A spray drone carries its boom under the belly on two quick pins. Design the rail that holds one end of both pins.

Datum: the middle of the rail on the belly's flat underside, with x along the rail and z up. The pins are 6 mm across, level and square to the rail, at x = ±44 and z = -13. The belly is a 2 mm plate with 3.4 mm holes at x = ±35, through which M3 × 10 screws come down from inside.

Boom and hose weigh 7 kg. At full thrust they pull with 125 N; assume that one pin end may take it all. The rail is wetted by spray, and pins are pushed in and out daily. 160 a year.

The shape is flat, so I cut it by laser from 6 mm 6061-T6 plate and stand it on edge. At 125 N the pin presses with 125 / (6 × 6) = 3.5 MPa, so the thickness is set by the screws: an M3 thread in the edge leaves 1.5 mm to each side.

Between the pins the rail is only 6 mm high, which is too shallow for the screws. Under each pin it deepens to a tapered lug that reaches 21 mm down and leaves 4.8 mm of metal below the hole. The screws at ±35 come down into these lugs, so their threads can be 12 mm deep; the screw uses 8.

The pin holes are 6.3 mm, for easy fitting by hand. Inside corners have a 3.2 mm radius. The rail is 108 mm long, 10 mm past each pin.

The part in build123d (millimetres):

```python
"""Boom rail. Lies along x under the belly; the boom hangs on two quick pins through its eyes."""

import math
from build123d import *

CUTTER_R = 3.2  # radius of the inside corners
HIGH = (Align.CENTER, Align.CENTER, Align.MAX)
RAIL_L = 108
RAIL_T = 6
RAIL_H = 6
RAIL_EYE_Y, RAIL_EYE_DROP, RAIL_EYE_R, RAIL_PIN_D = 44, 13, 8, 6.3
RAIL_SCREW_Y, RAIL_THREAD = 35, 12


def sin(degrees):
    return math.sin(math.radians(degrees))


def cos(degrees):
    return math.cos(math.radians(degrees))


def polar(r, degrees, about=(0, 0)):
    return about[0] + r * cos(degrees), about[1] + r * sin(degrees)


def inside_corners(sketch):
    """The corners that a cutter can't reach into."""
    face = sketch.faces()[0]
    return [v for v in sketch.vertices() if sum(face.is_inside((*polar(0.05, 5 + 15 * k, (v.X, v.Y)), 0)) for k in range(24)) > 13]


with BuildPart() as rail:
    with BuildSketch(Plane.XZ) as side:
        Rectangle(RAIL_L, RAIL_H, align=(Align.CENTER, Align.MAX))
        for way in (-1, 1):
            x, z = way * RAIL_EYE_Y, -RAIL_EYE_DROP - RAIL_EYE_R
            Polygon(*[(way * RAIL_L / 2, 0), (x - way * 20, 0), (x - way * 20, -RAIL_H), (x - way * 7, z), (x + way * 7, z), (way * RAIL_L / 2, z + 4)][::way], align=None)
        fillet(inside_corners(side.sketch_local), CUTTER_R)
        with GridLocations(2 * RAIL_EYE_Y, 0, 2, 1), Locations((0, -RAIL_EYE_DROP)):
            Circle(RAIL_PIN_D / 2, mode=Mode.SUBTRACT)
    extrude(amount=RAIL_T / 2, both=True)
    with GridLocations(2 * RAIL_SCREW_Y, 0, 2, 1):
        Cylinder(1.5, RAIL_THREAD, align=HIGH, mode=Mode.SUBTRACT)

result = rail.part
```
